This is a driven gear in the middle of a three-stage train that rolls a robot's forearm. One goes into each of 1,000 arms a year.

Measure from the shoulder on its shaft, positive toward the motor. The shaft's seat is 14.03 mm in diameter. A key 5 mm wide stands 2 mm out of it, from +1.5 to +9.5 mm. The driving pinion has 17 teeth of module 1 at 20 degrees, each 0.06 mm thin, on an axis 44.5 mm away; its teeth span -1 to +12 mm. Another gear passes at +12, and the large output gear at -2, so stay between them.

The joint's peak of 90 N m becomes 90 / 4.94 = 18.2 N m here, at up to 330 rpm and in both directions. The gearbox is greased and closed. Flanks cannot be ground in our shop.

With the pinion and centre distance given, the wheel has 2 × 44.5 - 17 = 72 teeth and a tip diameter of 74 mm. What remains open is the width, the steel and the hold on the shaft.

I make it 10 mm wide, flat against the shoulder. That covers the whole key and leaves 2 mm to the gear on either side. The tooth force is 18.2 / 0.036 = 506 N, or 51 N per millimetre of width. Hobbed and case-hardened 16MnCr5 carries that easily and resists wear under constant reversing.

The bore is ground to 14 mm after hardening, so the shaft's seat is a 0.03 mm press. The press keeps the wheel true and stops it rocking; the keyway, 2.3 mm deep, secures the torque. Each tooth is thinned by 0.06 mm, since the flanks keep whatever distortion the quench leaves. A plain disc without a hub is enough.

The part in CadQuery (millimetres):

```python
"""Second wheel. The shaft's shoulder is at z = 102.5, and the motor lies toward lower z."""

import math
import cadquery as cq

LEAD_IN = 0.5
KEY_WIDTH, KEY_IN_HUB = 5, 2.3  # DIN 6885 A, by shaft
MODULE, COUNT = 1, 72
BACKLASH = 0.06
SHAFT = 14
START, END = 92.5, 102.5


def polar(r, angle):
    return r * math.cos(math.radians(angle)), r * math.sin(math.radians(angle))


def tooth_outline(m, z):
    """Involute teeth at 20 degrees, one of them on +X; their tips stand a little outside the blank."""
    pitch, pressure = m * z / 2, math.radians(20)
    base, root, top = pitch * math.cos(pressure), pitch - 1.25 * m, pitch + 1.1 * m
    middle = pitch + 0.2 * m

    def half(r):
        roll = math.acos(min(base / r, 1))
        return math.degrees((math.pi * m / 2 - BACKLASH) / (2 * pitch) + math.tan(pressure) - pressure - math.tan(roll) + roll)

    outline = cq.Workplane("XY", origin=(0, 0, START)).moveTo(*polar(root, -half(root)))
    for k in range(z):
        at = 360 * k / z
        if k:
            outline = outline.lineTo(*polar(root, at - half(root)))
        outline = (
            outline.threePointArc(polar(middle, at - half(middle)), polar(top, at - half(top)))
            .lineTo(*polar(top, at + half(top)))
            .threePointArc(polar(middle, at + half(middle)), polar(root, at + half(root)))
        )
    return outline.close()


tip = MODULE * (COUNT + 2)

blank = (
    cq.Workplane("XY", origin=(0, 0, START))
    .circle(tip / 2)
    .circle(SHAFT / 2)
    .extrude(END - START)
    .edges("%CIRCLE")
    .chamfer(LEAD_IN)
)

keyway = cq.Workplane("XY", origin=(0, 0, START)).box(
    SHAFT / 2 + KEY_IN_HUB, KEY_WIDTH, END - START, centered=(False, True, False)
)

teeth = tooth_outline(MODULE, COUNT).extrude(END - START)

result = blank.cut(keyway).intersect(teeth)
```
